This piece holds the shoulder drive of a worn robot arm and joins it to the linkage that turns the arm. All positions are from the shoulder's centre, through which the level, sideways drive axis runs. The drive's bearing housing seats from the inner side at 95.5 mm outward, with a 70 mm flange, a 53.8 mm neck 8.5 mm long, and six M3 screws and six 4 mm dowels on a 62.5 mm circle. Counted from the front upward, the screws lie every 60° from 20°, and the dowels, which stand 10 mm out of the flange, at 0, 60, 120, 180, 240 and 303°, so that the housing fits one way only. A 52 mm gearhead continues outward to a 90 mm motor that starts at 160 mm. Two upright 8 mm pins stand 44 mm behind the axis, 86.4 and 135.4 mm outward, in forks with 40 mm gaps, with bushes 10 mm outside and 1 mm flanges. The drive reacts with up to 44 N m, and its current is cut back once the housing passes 45 °C; it works indoors, and five are needed yearly.

A ring round the gearhead and a short level bar through both pins make the whole part. The ring is 74 mm outside and 54 mm inside, and is centred on the housing's neck.

Torque passes through the dowels: 44 / (6 × 0.03125) = 235 N each if they share it evenly. In their loose holes one may bear first: at worst 44 / 0.03125 = 1408 N on 4 × 10 mm, or 35 MPa. Solid PLA bears some 50 MPa when cool, but only some 30 MPa at 45 °C, so a warm ring may give at that dowel. It gives by no more than about 0.2 mm, the play in the holes, before the others bear too, and two dowels already bring the pressure down to 18 MPa. The screws only hold the flange on.

The ring needs just 12 mm of depth at the front. Toward the pins, where all the load leaves it, it deepens to 34 mm and runs into the bar with an 8 mm radius. The bar ends 14.6 mm short of the motor.

PLA is printed solid with the ring parallel to the bed, so that the layers run round it. The pin barrels are 37.6 mm high, for 40 mm forks less two flanges and 0.4 mm of play. Their bush seats are reamed, and the dowel holes are drilled to 4.2 mm so that all six enter together.

CAD program (OpenSCAD, mm):

```openscad
// Drive carrier.

$fn = 96;
FINE = 192;  // facets of the large rounds
eps = 0.01;

LEAD_IN = 0.5;
GEAR_L = 56;
HOUSING_D = 70;
HOUSING_NECK_D = 54;
HOUSING_NECK_L = 8.5;
HOUSING_BOLTS = 62.5;  // circle of the M3 screws; the dowels share it
HOUSING_SCREWS = 6;
SEAT_DOWEL_HOLE = 4.2;  // loose, as the seat takes the neck and all six dowels at once
HOUSING_DOWELS_AT = [0, 60, 120, 180, 240, 303];
SHOULDER_FACE = 104;
BAR_W = 20;
BAR_H = 60;
FORK_T = 10;
FORK_GAP = BAR_H - 2 * FORK_T;
BUSH_OD = 10;
BUSH_FLANGE_T = 1;
BARREL_H = FORK_GAP - 2 * BUSH_FLANGE_T - 0.4;
CRANK = 97;  // shoulder's centre to the nearer pin
CRANK_AT = 243;  // its direction in plan, from straight ahead
TIP = 49;  // from that pin to the outer one
TIP_AT = 270;
CARRIER_RING_D = 74;
CARRIER_RING_T = 12;
// behind the motor the ring deepens toward its bar and blends into it
CARRIER_ROOT_T = 34;
CARRIER_SLOPE_FROM = 10;
CARRIER_BLEND = 8;

function polar(r, angle) = [r * cos(angle), r * sin(angle)];

function circle_of(d, count, start = 0) =
    [for (k = [0 : count - 1]) polar(d / 2, start + k * 360 / count)];

// A round-ended bar in plan, from one pivot to the next.
module bar(start, length, angle, width = BAR_W) {
    hull()
        for (end = [start, start + polar(length, angle)])
            translate(end) circle(d = width);
}

HOUSING_HOLES = circle_of(HOUSING_BOLTS, HOUSING_SCREWS, 120 / HOUSING_SCREWS);
HOUSING_DOWELS = [for (angle = HOUSING_DOWELS_AT) polar(HOUSING_BOLTS / 2, angle)];
OUTWARD = [90, 0, 0];  // turns a drive's z to the outside of the arm
PIVOT_F = polar(CRANK, CRANK_AT);
PIVOT_G = PIVOT_F + polar(TIP, TIP_AT);
SEAT_DOWEL_DEEP = 20;  // right through the ring's front; blind toward the pins, where it is deeper

// The bore for a bearing housing's neck and the holes for its inserts and dowels; face: the gearhead's, along -y.
module housing_seat(face) {
    translate([0, -face, 0]) rotate(OUTWARD) {
        cylinder(d = HOUSING_NECK_D, h = 2 * GEAR_L, center = true, $fn = FINE);
        translate([0, 0, -HOUSING_NECK_L - eps]) {
            cylinder(r1 = HOUSING_NECK_D / 2 + LEAD_IN + eps, r2 = HOUSING_NECK_D / 2,
                     h = LEAD_IN + eps, $fn = FINE);
            for (p = HOUSING_HOLES)
                translate(p) cylinder(r = 2, h = 8 + eps);
            for (p = HOUSING_DOWELS)
                translate(p) cylinder(d = SEAT_DOWEL_HOLE, h = SEAT_DOWEL_DEEP + eps);
        }
    }
}

module pin_holes(points, d, high) {
    for (p = points) translate(p) {
        cylinder(d = d, h = high + 2, center = true);
        for (turn = [0, 180])
            rotate([turn, 0, 0]) translate([0, 0, high / 2 - LEAD_IN])
                cylinder(r1 = d / 2, r2 = d / 2 + LEAD_IN + eps, h = LEAD_IN + eps);
    }
}

seat = SHOULDER_FACE - HOUSING_NECK_L;
r = CARRIER_RING_D / 2;
rim = -seat - CARRIER_RING_T;
root = -seat - CARRIER_ROOT_T;

module ring() {
    difference() {
        translate([0, -seat, 0]) rotate(OUTWARD)
            linear_extrude(CARRIER_ROOT_T)
                offset(r = -CARRIER_BLEND) offset(delta = CARRIER_BLEND) {
                    circle(r, $fn = FINE);
                    translate([PIVOT_F.x, -BARREL_H / 2]) square([-PIVOT_F.x, BARREL_H]);
                }
        // slope from the root down to the rim
        linear_extrude(2 * CARRIER_RING_D, center = true)
            polygon([
                [-r, root], [-r, root - 1], [r + 1, root - 1],
                [r + 1, rim], [CARRIER_SLOPE_FROM, rim]
            ]);
    }
}

// about the shoulder's centre
module carrier() {
    difference() {
        union() {
            ring();
            linear_extrude(BARREL_H, center = true) bar(PIVOT_F, TIP, TIP_AT);
        }
        translate([0, -seat, 0]) rotate(OUTWARD) translate([0, 0, -seat])
            cylinder(d = HOUSING_D + 1, h = seat, $fn = FINE);
        housing_seat(SHOULDER_FACE);
        pin_holes([PIVOT_F, PIVOT_G], BUSH_OD, BARREL_H);
    }
}

carrier();
```
